A robot sweeper's lift-out dust tray, of rigid clear polystyrene, needs a cover that keeps the dust in on the way to the bin and opens with the fingers after each run. With the body's axis as x 0, y 0 and the tray's rim as z 0, the mouth's outer edge is a circle of 85 mm radius cut off at y -3 and x ±66, with 8 mm corners and a 1.3 mm wall; the tray's own lifting ears reach x ±72 between y -33 and -21, and there is finger room to x ±81 from y -36 to 3. When the robot's lid is shut, ribs 3 to 4 mm inside that edge come down to z 1.2 and must hold the tray against about 4 N from its seals; 200,000 covers are made a year.

The lid's ribs stop at z 1.2, so a flat plate 1.2 mm thick fills the gap and passes their push on to the tray. It follows the tray's outer edge and so rests on the rim all round.

I choose PP because it gives a little and survives daily opening, where a second piece of brittle polystyrene might crack. A rim 2.4 mm deep and about 1.15 mm thick plugs into the mouth. It is 0.05 mm oversize on each side at its root and tapers away below, so it enters easily and ends finger-tight; nothing has to snap.

Two tabs, 6 mm wide, stick out 5 mm beyond the tray at y -17.5. They lie just ahead of the tray's ears, not over them, so one finger can lift the tab while another holds the ear. The whole piece opens in one direction and needs no slide.

CAD program (build123d, mm):

```python
"""Tray cover. Plugs into the tray, whose rim (z 0 in the brief) lies at z = 49 here"""

import math
from build123d import *

RIB = 1.1
DRAFT = 1.0
TRAY_R, TRAY_X, TRAY_Y, TRAY_CORNER = 85, 66, -3, 8
TRAY_TOP = 49
TRAY_WALL = 1.3
COVER_T = 1.2
GRIP_Y = -24


def level(z):
    return Plane.XY.offset(z)


def drafted(builder, amount, angle=DRAFT, mode=Mode.ADD):
    """Extrudes the last sketch with draft: it narrows away from the sketch, or widens if the angle is negative."""
    plane = builder.pending_face_planes[0]
    neutral = Plane(plane.origin, z_dir=plane.z_dir * math.copysign(1, amount))
    prisms = extrude(amount=amount, dir=plane.z_dir, mode=Mode.PRIVATE).solids()
    solids = [p.draft([f for f in p.faces() if abs(f.normal_at().dot(plane.z_dir)) < 0.01], neutral, angle) for p in prisms]
    return add(solids, mode=mode)


def d_outline(radius, front, corner, half_width=None, grow=0.0):
    """A circle cut off at y = front, and at both sides, with round corners."""
    with BuildSketch() as outline:
        Circle(radius + grow)
        with Locations((0, front + grow)):
            Rectangle(2 * ((half_width or 2 * radius) + grow), 3 * radius, align=(Align.CENTER, Align.MAX), mode=Mode.INTERSECT)
        fillet([v for v in outline.vertices() if abs(v.Y - front - grow) < 0.01 or half_width], corner + grow)
    return outline.sketch


def tray_outline(grow=0.0):
    return d_outline(TRAY_R, TRAY_Y, TRAY_CORNER, TRAY_X, grow)


with BuildPart() as cover:
    with BuildSketch(level(TRAY_TOP)):
        add(tray_outline())
        with Locations((0, GRIP_Y + 6.5)):
            RectangleRounded(2 * (TRAY_X + 5), 6, 2)
    extrude(amount=COVER_T)
    with BuildSketch(level(TRAY_TOP)):
        add(tray_outline(0.05 - TRAY_WALL))
        add(tray_outline(-TRAY_WALL - RIB), mode=Mode.SUBTRACT)
    drafted(cover, -2.4)

result = cover.part
```
